- Rear half of a split clamp on a rover's mast; it also carries a video transmitter behind the mast.
- Datum: the mast's axis at the clamp's mid-height. The mast is a 28 mm aluminium tube.
- Front half: it ends 1 mm ahead of the axis, is 54 mm wide and 22 mm high, and holds an action camera. It has two captive M5 nuts at 20 mm either side, which bear 7 mm ahead of the axis. Screws must be driven from behind.
- Transmitter: 20 mm deep, 48 mm wide, 100 mm tall, 120 g. A 1/4-20 UNC socket in the middle of its base takes 4.5 mm of screw.
- Crews swap the transmitter by hand, without loosening the clamp.
- Indoor. Two wanted per year.

Swapping the transmitter without touching the clamp calls for two separate fastenings on one body. Sintered PA12 forms both, and two pieces a year justify no tool.

The half shell is bored 28 mm and starts 1 mm behind the axis. With the front half that leaves a 2 mm gap, so the screws squeeze the tube before the halves meet.

A bar 28 mm wide and 22 mm high runs back to 83 mm. The M5 screws lie beside it at ±20 mm. Their heads bear on two 8 mm lugs that end 58 mm behind the axis, where a key reaches them from the rear.

A post on the bar, 48 mm behind the axis, rises to 32 mm and carries the transmitter, whose case then clears the mast by 24 mm. A 6.8 mm hole runs through bar and post, for a hand screw from below. The moment is only 1.2 N × 48 mm = 0.06 N m.

The model, in CadQuery:

```python
"""Rear clamp. Its bar carries the video transmitter."""

import cadquery as cq

SIDES = (1, -1)  # right, left
CLEAR = {2.5: 2.9, 3: 3.4, 4: 4.5, 5: 5.5, 6: 6.6}
MAST_D = 28
CLAMP_H = 22
CLAMP_SLIT = 1
CLAMP_HALF = 27
CLAMP_SCREW_Y = 20
CLAMP_BAR = 83
CLAMP_LUG = 58
SENDER_X = 48
SENDER_Z = 32

CLAMP_SCREWS = [(s * CLAMP_SCREW_Y, 0) for s in SIDES]

right = [(CLAMP_SLIT, CLAMP_HALF), (16, CLAMP_HALF), (22, 14), (CLAMP_LUG - 8, 14), (CLAMP_LUG - 8, CLAMP_HALF - 1),
    (CLAMP_LUG, CLAMP_HALF - 1), (CLAMP_LUG, 14), (CLAMP_BAR, 14)]

# Clamp half with its lugs and bar
clamp = (
    cq.Workplane("XY")
    .polyline(right + [(x, -y) for x, y in reversed(right)])
    .close()
    .extrude(CLAMP_H / 2, both=True)
)
clamp = clamp.edges("|Z and >X").fillet(4)
clamp = (
    clamp.edges("|Z")
    .filter(lambda e: e.Center().x > CLAMP_SLIT + 1 and abs(e.Center().y) > CLAMP_HALF - 2)
    .fillet(2)
)

# Post for the video transmitter
clamp = clamp.union(
    cq.Workplane("XY").center(SENDER_X, 0).rect(16, 26).extrude(SENDER_Z)
)

# Mast, clamp screws and transmitter screw
mast = cq.Workplane("XY").circle(MAST_D / 2).extrude(CLAMP_H, both=True)
screws = cq.Workplane("YZ").pushPoints(CLAMP_SCREWS).circle(CLEAR[5] / 2).extrude(CLAMP_BAR)
sender = cq.Workplane("XY").center(SENDER_X, 0).circle(6.8 / 2).extrude(SENDER_Z, both=True)

result = clamp.cut(mast).cut(screws).cut(sender)
```
